Design the cover for the motor controller of a stair-climbing wheelchair, whose open-topped plastic case has a rim 148 x 76 mm with 6 mm corner radii and 2.5 mm walls. Screw columns about 10 mm across stand in the case's corners, 67.5 and 31.5 mm from its centre, for 2.9 x 13 mm tapping screws, and the 7 mm battery lead enters from above through an M16 gland with an inside nut 22 mm across flats, 48 mm to the left of the centre and 18 mm behind it. The cover gets knocks and splashes, has live battery wiring beneath it, and must come off for service; plan for 1,000 a year.

With battery wiring underneath, the plastic has to be flame-retardant, so the cover is moulded in ABS V0 with 2.5 mm walls.

It is a shallow tray turned over, 6 mm high, with the case's own outline so that the walls meet at the rim. The 3.5 mm of depth stiffens the panel against knocks. The corners are filled above the columns, so the screws clamp solid plastic instead of bending the lid.

Each corner has a 3.2 mm hole with a 6 mm recess, 2.5 mm deep, which sinks the screw's head. The screw then still reaches 9.5 mm into the column.

The gland's hole is 16.2 mm. Its nut stays about 6 mm clear of the nearest filled corner. All holes lie along the mould's pull, so two plain halves make the part. The outer walls have 3 degrees of draft, and the top edge a 2 mm radius.

The cover is bedded on an unbroken 2 mm bead of neutral-cure silicone, which gives off no acid to corrode the contacts. Flat on the rim with no lip or seal, it would let water creep through that joint, or down past the screws, to the live wiring. So the bead follows the rim and passes inside the four screw holes, where the columns leave 3.4 mm of land for it. For service the battery is unplugged and the bead is cut; the old silicone is scraped off and a fresh bead laid before the cover goes back.

The part in CadQuery (millimetres):

```python
"""Controller lid. It is bedded on a bead of neutral-cure silicone, which passes inside the screw holes."""

import cadquery as cq

BOX = (148, 76, 56, 6)
BOX_WALL = 2.5
LID_H = 6
BATTERY_GLAND = (-48, 18)  # on the lid


def oval(size, inset=0.0):
    return (
        cq.Sketch()
        .rect(size[0] - 2 * inset, size[1] - 2 * inset)
        .vertices()
        .fillet(size[-1] - inset)
    )


BOSS_IN = 6.5


def corners(size):
    return [(i * (size[0] / 2 - BOSS_IN), j * (size[1] / 2 - BOSS_IN)) for i in (-1, 1) for j in (-1, 1)]


def without_columns(size, room, height, radii):
    """A housing's room, less the screw columns that fill its corners."""
    column = cq.Solid.makeCone(*radii, height)
    columns = cq.Workplane("XY").pushPoints(corners(size)).eachpoint(lambda loc: column.moved(loc))
    return room.cut(columns)


def lid_room(size):
    room = cq.Workplane("XY").placeSketch(oval(size, BOX_WALL)).extrude(LID_H - BOX_WALL, taper=1)
    return without_columns(size, room, LID_H - BOX_WALL, (5, 5.1))


def lid(size):
    return (
        cq.Workplane("XY")
        .placeSketch(oval(size))
        .extrude(LID_H, taper=3)
        .faces(">Z")
        .edges()
        .fillet(2)
        .cut(lid_room(size))
        .faces(">Z")
        .workplane(origin=(0, 0, 0))
        .pushPoints(corners(size))
        .cboreHole(3.2, 6, BOX_WALL)
    )


cover = (
    lid(BOX)
    .faces(">Z")
    .workplane(origin=(0, 0, 0))
    .pushPoints([BATTERY_GLAND])
    .hole(16.2)
)

result = cover
```
